The left arm of a palm-sized toy robot swings at the shoulder and holds one end of a tray. 200,000 are needed a year.

Positions are from the shoulder axis; x is measured outward from the robot's mid-plane.

- The body's two shells close round the arm's pivot: an 8.2 mm bore from x = 13.7 to 17 mm, with a 9.6 mm groove in it for an O-ring of 8 × 1 mm.
- Inside, there is room to 5.1 mm radius, as far in as x = 11 mm, where a circuit board ends. A fixed rib, 2.6 mm thick, points at the axis from behind, from x = 11.5 to 13.7 mm (only to 13.45 mm within 4.1 mm of the axis), and ends 2.4 mm short of it.
- Travel from forearm level: 80° up, 10° down, ended by that rib.
- The tray's upright tab, 4 mm fore and aft by 2 mm, stands 29.5 mm ahead at x = 24.5 mm. The tray rests 7.6 mm below the axis.
- Stay within x = 32 mm. The body's side reaches x = 17 mm at the shoulder, and up to 21.6 mm from 14 mm below the axis.
- Loads: 67 N outward pull at the grip, 30.6 mm from the axis; 0.34 N m against the stop; falls from 850 mm.

The pull on the hand decides the pivot. It is a tube of 8 mm with a bore of about 5.7 mm, which takes 67 × 30.6 / 37.5 mm³ + 67 / 25 mm² = 57 MPa in bending and tension. ABS bears some 65 in bending, so the margin is small and needs a test.

Inside the shells the tube ends in a 9.6 mm flange, 2.2 mm thick, which cannot pass the 8.2 mm bore. A gap cut through flange and tube end takes the fixed rib, and its two flat sides meet the rib at the ends of the travel. The O-ring has 0.8 mm for its 1 mm cord, and that squeeze holds the pose.

The arm is one injection moulding. Pad, elbow and forearm are a shell of about 1.1 mm, open toward the body, so that a core can leave. A shallow hollow in the outer face, at the pad's lower edge, thins it to 0.7 mm; drops from 850 mm must show that this spot holds. The hand is a clip: a hooked finger plate stands 4.7 mm ahead of the palm and leaves the 4 mm tab 0.7 mm of play.

The model, in CadQuery:

```python
"""Left arm. The robot faces -y and its left is +x. z is measured from the floor: the shoulder axis lies at y = 0, z = 42.2."""

import math
import cadquery as cq

WALL, DRAFT = 1.2, 1
SLOPE = math.tan(math.radians(DRAFT))
STOP_T = 2.6
HIP_HALF = 14.9
SHOULDER_Z = 42.2
SHOULDER_X = 17
INNER_HALF = HIP_HALF - WALL
PAD = [(-9.7, 38.6, 2.5, 33.7, 19.5, 28, 4.8, 3), (-10.4, 40.1, 3.6, 34.9, 18.5, 28.8, 5, 3), (-9.3, 43.5, 5.7, 38.6, 16.5, 28.7, 4.8, 2.9), (-7.6, 46.6, 6.5, 42.8, 16.5, 27.3, 4.2, 2.7),
       (-5.7, 48.8, 5.7, 46.4, 16.5, 25, 3.4, 2.6), (-3.5, 50.1, 3.8, 48.8, 16.5, 21.8, 2.7, 2.5), (-1, 50.5, 1.3, 50.1, 16.5, 18.4, 2.2, 2.2)]
LIMB = [(-8.4, 42, 1.6, 38.5, 18.5, 27.2, 4.8, 3), (-9.4, 38.5, 0.4, 34.6, 19.5, 27.7, 4.8, 3), (-10.3, 36.1, -2.4, 30.8, 20.6, 28.2, 4.8, 2.9), (-11.4, 35.4, -6.8, 28.3, 20.8, 28.4, 4.6, 2.8),
        (-13.6, 35.4, -12, 27.2, 20.8, 28.7, 4.2, 2.8), (-17.5, 35, -17, 27.3, 21.5, 28.6, 3.9, 2.9), (-22.2, 34.4, -22.2, 27.1, 22.4, 28.2, 3.8, 3.2)]
ARM_WALL = 1.1
CUFF = [(-10.9, 35.9, -10.9, 26.8, 20.6, 28.4, 5, 3.4), (-13.6, 35.85, -13, 26.9, 20.6, 28.45, 4.6, 3.2), (-16, 35.3, -16, 27.35, 21, 28.3, 4, 2.9), (-18, 34.7, -18, 27.6, 21.4, 28.1, 3.8, 2.8)]  # the forearm's raised cuff
RIM = [(17.3, 52), (17.3, 47), (18, 42.3), (20.3, 40.6), (21.6, 35), (21.7, 24)]  # the open inner side, (x, z)
WRIST = [(21.6, -12), (23.5, -22.3)]  # the same along the forearm, (x, y)
ARM_RIB = (-9, 37.6, 2, 33.4)
PAD_SCALLOP = (35.9, -4.3, 37.6, 8)  # centre and radius of the hollow in the pad's hem
PALM_X, PALM_Y, PALM_R, HAND_LOW, HAND_TOP = 25.3, -24.6, 2.6, 26.7, 34.6
FINGERS = [(25.2, -21.9), (25.2, -27.1), (26.8, -27.4), (26.6, -30.4), (25.7, -31.9), (23.5, -32), (23.5, -33), (26.7, -33.3), (27.2, -32.6), (28.2, -28.6), (28.6, -24), (28.2, -21.9)]
KNUCKLES, KNUCKLE_R = [(26.7, -32.5), (27.8, -27.7)], 0.85
THUMB = (22.3, -25.2, 1.5, 32.8, 34.3)  # tip centre, tip radius, underside, top
HAND_PLATE, HAND_PLATE_X = [(-26.3, 27.6), (-22.5, 27.6), (-22.5, 33.6), (-26.3, 33.6)], 28.9  # the back of the hand
PEG_D, PEG_BORE, PEG_FLANGE_D, PEG_FLANGE_T = 8, 5.6, 9.6, 2.2
ARM_RANGE = (-80, 10)


def half_outline(one, other, rise, full, lean):
    """An arch from one point to the other, closed by its chord. full: its fullness at each end; lean: its draft there."""
    one, other, rise = cq.Vector(one), cq.Vector(other), cq.Vector(rise)
    middle, half = (one + other) * 0.5, (other - one) * 0.5
    a, b = ((8 * 2 ** (-1 / n) - 4) / 3 for n in full)
    top = max(1 - lean * rise.Length / half.Length, 0.6)
    crown = middle + half * ((b - a) * top / 2) + rise
    tangents = [(6 * (1 - top) * a, 6 * a), (3 * (a + b) * top, 0), (6 * (1 - top) * b, -6 * b)]
    arch = cq.Edge.makeSpline([one, crown, other], tangents=[half * u + rise * v for u, v in tangents], parameters=[0, 0.5, 1], scale=False)
    return cq.Wire.assembleEdges([arch, cq.Edge.makeLine(other, one)])


def evenly(rows, count=16):
    """Rows at even steps, on curves that pass through the given ones and never overshoot them."""
    steps = [math.dist(a, b) for a, b in zip(rows, rows[1:])]
    rates = [[(v - u) / h for u, v in zip(a, b)] for a, b, h in zip(rows, rows[1:], steps)]
    slopes = [rates[0], *([2 * p * q / (p + q) if p * q > 0 else 0 for p, q in zip(a, b)] for a, b in zip(rates, rates[1:])), rates[-1]]
    out = []
    for i in range(count):
        s, k = i * sum(steps) / (count - 1), 0
        while k < len(steps) - 1 and s > steps[k]:
            s, k = s - steps[k], k + 1
        t, h = s / steps[k], steps[k]
        out.append([(1 + 2 * t) * (1 - t) ** 2 * a + t * (1 - t) ** 2 * h * p + t * t * (3 - 2 * t) * b + t * t * (t - 1) * h * q for a, b, p, q in zip(rows[k], rows[k + 1], slopes[k], slopes[k + 1])])
    return out


def limb_body(stations):
    """A body that is round toward +x, through stations."""
    outlines = [half_outline((x0, y0, z0), (x0, y1, z1), (x1 - x0, 0, 0), (m, n), 1.5 * SLOPE) for y0, z0, y1, z1, x0, x1, m, n in evenly(stations)]
    return cq.Workplane(obj=cq.Solid.makeLoft(outlines))


def slab_x(points, start, end, taper=0.6, r=0.0):
    """A profile (y, z) drawn out along x, narrowing by taper."""
    profile = cq.Sketch().polygon([*points, points[0]])
    if r:
        profile = profile.vertices().fillet(r)
    return cq.Workplane("YZ", origin=(start, 0, 0)).placeSketch(profile).extrude(end - start, taper=taper)


def around(centre, r, angle):
    return centre[0] + r * math.cos(math.radians(angle)), centre[1] + r * math.sin(math.radians(angle))


def stop_gap(middle, swing):
    """The gap in a flange that lets it swing so far each way, until it lies flat on the stop rib."""
    apex = around((0, 0), -STOP_T / 2 / math.sin(math.radians(swing)), middle)
    return [apex, *[around(apex, 15, middle + a) for a in (-swing, 0, swing)]]


def inside(stations, wall):
    """The stations of the room in a limb."""
    out = []
    for y0, z0, y1, z1, x0, x1, m, n in stations:
        k = wall / math.dist((y0, z0), (y1, z1))
        out.append((y0 + k * (y1 - y0), z0 + k * (z1 - z0), y1 - k * (y1 - y0), z1 - k * (z1 - z0), x0 - 0.2, x1 - wall, m - 0.3, n - 0.1))
    return out


def arm_room(grow=0.0):
    wall = ARM_WALL - grow
    cap = [(-3.9 - grow, 48.3 + grow, 3.8 + grow, 47 + grow, 16.3, 22 + grow, 2.7, 2.5), (-1.2, 49.3 + grow, 1.3, 48.9 + grow, 16.3, 18 + grow, 2.2, 2.2)]
    wrist = (-22.2 + wall, 34.55, -22.2 + wall, 27.25, *LIMB[-1][4:])
    upper = limb_body(inside([(-9.9, 41, 4, 36, 17.5, 28.5, 4.6, 2.9), *PAD[2:4]], wall + 0.1) + cap)
    return upper.union(limb_body(inside([*LIMB[:-1], wrist], wall + 0.05)))


def beside_arm():
    """All that lies on the body's side of the arm's open rim."""
    upper = cq.Workplane("XZ").polyline([*RIM[::-1], (5, RIM[0][1]), (5, RIM[-1][1])]).close().extrude(30, both=True)
    forearm = (
        cq.Workplane("XY", origin=(0, 0, RIM[-1][1]))
        .polyline([*WRIST[::-1], (19, WRIST[0][1]), (19, WRIST[1][1])])
        .close()
        .extrude(13)
    )
    return upper.union(forearm)


def hand():
    """A palm socket and a hooked, ribbed finger plate: a clip for the tray's tab."""
    x, y, r, low, high = THUMB
    palm = (
        cq.Workplane(cq.Plane((PALM_X, PALM_Y, HAND_LOW), (-1, 0, 0), (0, 0, 1)))
        .circle(PALM_R)
        .extrude(HAND_TOP - HAND_LOW)
        .faces("|Z")
        .edges()
        .fillet(0.5)
    )
    thumb = (
        cq.Workplane("XY", origin=((x + PALM_X) / 2, (y + PALM_Y) / 2, low))
        .slot2D(math.dist((x, y), (PALM_X, PALM_Y)) + 2 * r, 2 * r, math.degrees(math.atan2(PALM_Y - y, PALM_X - x)))
        .extrude(high - low)
        .faces("|Z")
        .edges()
        .fillet(0.45)
    )
    plate = cq.Sketch().polygon([*FINGERS, FINGERS[0]]).vertices().fillet(0.3)
    clip = cq.Workplane("XY", origin=(0, 0, HAND_LOW + 0.6)).placeSketch(plate).extrude(HAND_TOP - HAND_LOW - 1.3)
    knuckles = cq.Workplane("XY", origin=(0, 0, HAND_LOW + 0.3)).pushPoints(KNUCKLES).circle(KNUCKLE_R).extrude(HAND_TOP - HAND_LOW - 0.7)
    return (
        clip.union(knuckles)
        .union(palm)
        .union(thumb)
        .union(slab_x(HAND_PLATE, HAND_PLATE_X - 1.1, HAND_PLATE_X, 10, 0.5))
        .cut(palm_socket())
    )


def palm_socket():
    mouth = slab_x([(PALM_Y - 1.5, 29.9), (PALM_Y + 1.6, 29.9), (PALM_Y + 1.6, THUMB[3] - 0.1), (PALM_Y - 1.5, THUMB[3] - 0.1)], 22, PALM_X + 1.2, 1)
    return mouth.union(slab_x([(PALM_Y - 1.3, 28), (PALM_Y + 0.7, 28), (PALM_Y + 0.7, 31), (PALM_Y - 1.3, 31)], 22, PALM_X + 1, 1, 0.9))


PEG_X = INNER_HALF - 0.1  # where the flange bears inside the shells


def shoulder_peg():
    """Flange, neck and boss, cored down to the skin. The stop rib works in a gap in the tube's end, and behind that gap the boss is thinned."""
    start, far, end = SHOULDER_X + 0.08, 29.5, PEG_X - PEG_FLANGE_T
    r, bore, flange = PEG_D / 2, PEG_BORE / 2, PEG_FLANGE_D / 2
    gap = stop_gap(-sum(ARM_RANGE) / 2, (ARM_RANGE[1] - ARM_RANGE[0]) / 2)
    pivot = (
        cq.Workplane("XY", origin=(0, 0, SHOULDER_Z))
        .polyline([(end, bore + 0.05), (far, bore - 0.12), (far, flange + 0.14), (start, flange + 0.02), (start, r), (PEG_X, r), (PEG_X, flange), (end + 0.3, flange - 0.04), (end, flange - 0.3)])
        .close()
        .revolve(360, (0, 0, 0), (1, 0, 0))
    )
    flange_gap = cq.Workplane("YZ", origin=(end, 0, SHOULDER_Z)).polyline(gap).close().extrude(PEG_FLANGE_T)
    behind = cq.Workplane("YZ", origin=(start, 0, SHOULDER_Z))
    core = behind.circle(r + 0.05).extrude(far - start, taper=-0.5)
    thinning = cq.Workplane("YZ", origin=(start, 0, SHOULDER_Z)).polyline(gap).close().extrude(far - start, taper=0.5).cut(core)
    pivot = pivot.cut(flange_gap).cut(thinning)
    neck = cq.Workplane("YZ", origin=(0, 0, SHOULDER_Z)).circle((PEG_FLANGE_D + 0.4) / 2).extrude(RIM[3][0])
    return arm_room(0.5).union(neck).intersect(pivot)


def make_left_arm():
    y0, z0, y1, z1 = ARM_RIB
    room = arm_room().cut(slab_x([(y0 - 3, z0 + 0.6), (y1, z1 - 0.5), (y1, z1 + 0.5), (y0 - 3, z0 + 1.6)], 23.5, 30, -DRAFT))
    pad = (
        limb_body(PAD)
        .faces("<Z")
        .edges(">X")
        .fillet(0.4)
        .cut(cq.Workplane("XY", origin=PAD_SCALLOP[:3]).sphere(PAD_SCALLOP[3]))
    )
    return (
        pad.union(limb_body(LIMB).add(limb_body(CUFF)))
        .cut(room)
        .cut(beside_arm())
        .union(hand())
        .union(shoulder_peg())
    )


result = make_left_arm()
```
